A filament spool hangs on a spindle that users pull off the chamber wall by hand and put back without tools. Design the seat on the wall.

- The wall is aluminium, upright, with one M3 thread on the spindle's axis.
- The spindle's end has a bore of 15.1 mm. A magnet of 15 mm diameter lies in it, 2.5 mm behind the mouth.
- The magnet must touch the seat, and the spindle's mouth must not rub on the wall.
- Spool and spindle weigh about 1.6 N, acting some 13 mm from the seat. The magnet must not carry this weight in shear.
- The air may be damp, and the wall is wiped with disinfectant.

One for each machine, 100 a year.

The wall is aluminium, so the seat itself has to be magnetic: low-carbon steel DC01, zinc-plated against damp. A laser-cut disc is enough.

Its 14.8 mm diameter enters the spindle's 15.1 mm bore with 0.15 mm of play all round. The bore's edge therefore rests on the disc and takes the weight, while the magnet only pulls inward. To stop the spindle tipping, the pull must exceed 1.6 x 13 / 7.4 = 2.8 N.

The disc is 3 mm thick. The magnet meets it before the spindle's mouth reaches the wall, and about 0.5 mm stays open there. One M3 countersunk screw holds the disc. Its head lies flush, which leaves a flat steel ring from 6.7 to 14.8 mm diameter for the magnet.

CAD program (OpenSCAD, mm):

```openscad
// Spool seat. A steel disc for the spindle's magnet, and a spigot for its bore. Drawn lying flat: the wall is at z = 0, and z runs along the spindle.

$fn = 96;

SHEET_3 = 3.04;
CLEAR_3 = 3.4;
COUNTERSINK_3 = 6.72;
MAGNET_D = 15;
eps = 0.01;

// A hole down from z = 0, with a 90 degree countersink at its mouth.
module countersunk(d, head_d, depth) {
    sink = (head_d - d) / 2;

    translate([0, 0, -depth - eps])
        cylinder(d = d, h = depth + 2 * eps);
    translate([0, 0, -sink - eps])
        cylinder(r1 = d / 2 - eps, r2 = head_d / 2 + eps, h = sink + 2 * eps);
}

difference() {
    cylinder(d = MAGNET_D - 0.2, h = SHEET_3);
    translate([0, 0, SHEET_3])
        countersunk(CLEAR_3, COUNTERSINK_3, SHEET_3);
}
```
